- Couples the piston of a 40 mm air cylinder to a sliding sample carrier; stroke 35 mm forward.
- Datum: the carrier's rear face, at rest.
- Behind it: a bronze bush of 12.00 bore and a 12 x 2 O-ring, between 1.5 and 15.6 mm.
- The piston's front face is at 53 behind. It has an M8 thread, opened at the front to 8.2 mm for 2 mm, where a 6 x 1.2 O-ring must seal the thread.
- An M14 stop stud ends at 64.5 behind, in a 15.5 mm recess in the piston's rear, whose floor is at 64.2. It must meet the rod, not the aluminium piston.
- In front: the carrier has a fork slot 5.2 wide and 15 deep, crossed at 8 mm by a 4.97 pin.
- Bush and carrier may be 0.1 mm out of line.
- Force at 4 bar: 503 N pushing, 457 N pulling.
- 120 a year.

Two guides that are 0.1 mm out of line would bind on a stiff joint, so this one floats. A 5 mm tongue lies in the 5.2 fork, and its cross hole is 5.2 for the 4.97 pin. That gives about 0.1 mm each way.

The tongue is 14 mm long in a 15 mm slot. The rod's 12 mm shoulder therefore meets the carrier first and takes the push; the pin only pulls. At the hole the tongue keeps about 21 mm², so 457 N gives 22 MPa, and free-cutting 303 is enough.

I turn the rod and grind it to 11.97 for bush and seal. A slim taper at the tail end, 0.5 by 1.5 mm, leads it through the O-ring.

The M8 tail is 11.5 mm long, so its end lies at 53 + 11.5 = 64.5, where the stud meets it. That is 0.3 mm proud of the recess floor, so the stud clears the piston. The thread relief, 6.2 across and 2 wide, doubles as the seat of the small O-ring.

CAD program (FreeCAD, mm):

```python
"""Piston rod. Its tongue lies in the slide's fork, which lines up the holes for the pin.

The slide is the sample carrier. z = 0 is the rod's shoulder on the piston, 53 behind the brief's datum, and +z points forward.
Places among the constants are counted from a point 4 in front of that datum.
"""

import FreeCAD as App
import Part
from FreeCAD import Vector
from math import radians, tan

EDGE = 0.5
M8 = (8, 1.25)
M8_RELIEF_D = 6.2
RELIEF_W = 2
SAMPLE_R = 100
RUNNING = 0.03  # play of a running fit, taken off the shaft
BODY_REAR = -13
DROP_X = 135
STROKE = DROP_X - SAMPLE_R
PLATE_T = 14
BARREL_FRONT = BODY_REAR - PLATE_T
SPIGOT_H = 1
STUD_L = 35
STUD_END = -103.5
HUB_H = 6
PISTON_FRONT = BARREL_FRONT - SPIGOT_H - STROKE
ROD_D, ROD_REAR = 12, STUD_END + STUD_L
ROD_SHOULDER = PISTON_FRONT + HUB_H
ROD_TAIL = ROD_SHOULDER - ROD_REAR
ROD_NOSE_D, ROD_NOSE_L, TONGUE_T = 10, 14, 5
ROD_FLOAT = 0.2  # keeps the rod's bush and the slide's bore from fighting
WIRE_D = 3
SLIDE_REAR = -4
SLIDE_PIN_D = 5
SLIDE_PIN_X = (WIRE_D + SLIDE_PIN_D) / 2
TO_NEAR = Vector(0, -1, 0)
TO_FAR = Vector(0, 1, 0)


def half_section(*points):
    """Face of a turned piece, as (radius, z)."""
    corners = [Vector(0, radius, z) for radius, z in points]
    return Part.Face(Part.makePolygon(corners + corners[:1]))


def lead_in(d, mouth, inward, size=EDGE, angle=45):
    return Part.makeCone(d / 2 + size, d / 2, size / tan(radians(angle)), mouth, inward)


def stud_outline(thread, relief_d, length, relief_w=RELIEF_W):
    """Half section of a threaded end, from its shoulder at z = 0 to its tip."""
    r, lead = thread[0] / 2, thread[0] / 2 - relief_d / 2
    return [(relief_d / 2, 0), (relief_d / 2, relief_w), (r, relief_w), (r, length - lead), (r - lead, length), (0, length)]


length, r = SLIDE_REAR - ROD_SHOULDER, (ROD_D - RUNNING) / 2
tail = [(radius, -z) for radius, z in stud_outline(M8, M8_RELIEF_D, ROD_TAIL)]
nose_r, tip = ROD_NOSE_D / 2, length + ROD_NOSE_L
nose = [(nose_r, length), (nose_r, tip - EDGE), (nose_r - EDGE, tip), (0, tip)]
section = half_section(*tail[::-1], (r - EDGE, 0), (r, 3 * EDGE), (r, length - EDGE), (r - EDGE, length), *nose)
rod = section.revolve(Vector(0, 0, 0), Vector(0, 0, 1), 360)

# flats of the tongue
for y in (TONGUE_T / 2, -TONGUE_T / 2 - ROD_D):
    rod = rod.cut(Part.makeBox(2 * ROD_D, ROD_D, ROD_NOSE_L + 1, Vector(-ROD_D, y, length)))
rod = rod.removeSplitter()

# pin hole
pin = Vector(0, 0, SLIDE_PIN_X - ROD_SHOULDER)
hole_d = SLIDE_PIN_D + ROD_FLOAT
rod = rod.cut(Part.makeCylinder(hole_d / 2, TONGUE_T, pin + TO_NEAR * (TONGUE_T / 2), TO_FAR))
for side, inward in ((TO_NEAR, TO_FAR), (TO_FAR, TO_NEAR)):
    rod = rod.cut(lead_in(hole_d, pin + side * (TONGUE_T / 2), inward))

result = rod.removeSplitter()
Part.show(result)
```
